Air from the filter of a robot vacuum cleaner has to reach the fan with little loss. Measured from the filter-side face on the air's axis (z toward the fan, y up), a foam gasket with a 64 x 22 mm opening and 72 x 30 mm outside is glued to that face and presses on it with about 3 N. The fan's eye is 20 mm across; its collar, 23.1 mm inside at its mouth and 22.95 mm at its floor, takes the duct from z 75 to 82 and is glued. The chassis offers two ledges at y -19, x ±38, and two ribs behind them at z 1.6. A circuit board lies above y 14.5 from z 1.8 onward, and posts leave 25 mm to either side of the axis at z 33. 100,000 are needed a year.

The air has to go from a wide, low filter to a round eye, so the bore blends from an oval of 62 x 22 mm to a 20 mm circle over 75 mm. The area falls steadily from 1,070 to 314 mm², without a step where air would break away. The oval fits inside the gasket's opening.

Because the bore only narrows toward the fan, one long core forms all of it and draws out at the flange. That suits injection moulding in ABS, which also glues well. The wall is 1.5 mm at top and bottom and thins to about 1.3 mm at the oval's shoulders. The top reaches y 12.5, clear of the board, and the sides pass the posts with about 2 mm to spare.

The flange is 79 x 43 mm and 1.5 mm thick. It stands on the two ledges and leans on the ribs behind, which take the gasket's push. It stays in front of the board's edge. A 0.8 mm radius joins it to the duct. The last 7 mm form the spigot for the fan's collar.

CAD program (FreeCAD, mm):

```python
"""Duct. Its origin is the middle of the oval mouth, in the flange's face; z points to the fan, y up."""

import math
import FreeCAD as App
import Part
from FreeCAD import Vector

RIB_DRAFT = 0.6
COVE = 0.8
DUCT_X = -49
DUCT_T = 1.5
DUCT_MOUTH = (62, 22)
EYE_D = 20
FAN_X = 51.5
FAN_DEPTH = 18.5
FAN_COLLAR = 7


def slope(angle):
    return math.tan(math.radians(angle))


def rounded(length, width, height, radius, at=(0, 0)):
    box = Part.makeBox(length, width, height, Vector(at[0] - length / 2, at[1] - width / 2, 0))
    corners = [e for e in box.Edges if abs(e.Vertexes[0].Z - e.Vertexes[-1].Z) > height / 2]
    return box.makeFillet(radius, corners)


def duct_body(grow=0):
    """The air's way from the oval mouth to the round spigot, grown all round."""
    end = FAN_X - FAN_DEPTH - DUCT_X
    spigot = end - FAN_COLLAR
    radius = EYE_D / 2 + grow
    mouth = Part.Ellipse(Vector(0, 0, 0), DUCT_MOUTH[0] / 2 + grow, DUCT_MOUTH[1] / 2 + grow)
    eye = Part.Circle(Vector(0, 0, spigot), Vector(0, 0, 1), radius)
    air = Part.makeLoft([Part.Wire(mouth.toShape()), Part.Wire(eye.toShape())], True)
    collar = Part.makeCone(radius, radius - FAN_COLLAR * slope(RIB_DRAFT), FAN_COLLAR, Vector(0, 0, spigot))
    return air.fuse(collar).removeSplitter()


flange = rounded(79, 43, DUCT_T, 1, (0, 2.5))
duct = duct_body(DUCT_T).fuse(flange).removeSplitter()

# The edge round the duct, on the flange's inner side
root = [
    e for e in duct.Edges
    if all(abs(v.Z - DUCT_T) < 1e-3 and abs(v.X) < DUCT_MOUTH[0] / 2 + 2 * DUCT_T for v in e.Vertexes)
]
duct = duct.makeFillet(COVE, root)
duct = duct.cut(duct_body())

result = duct
Part.show(result)
```
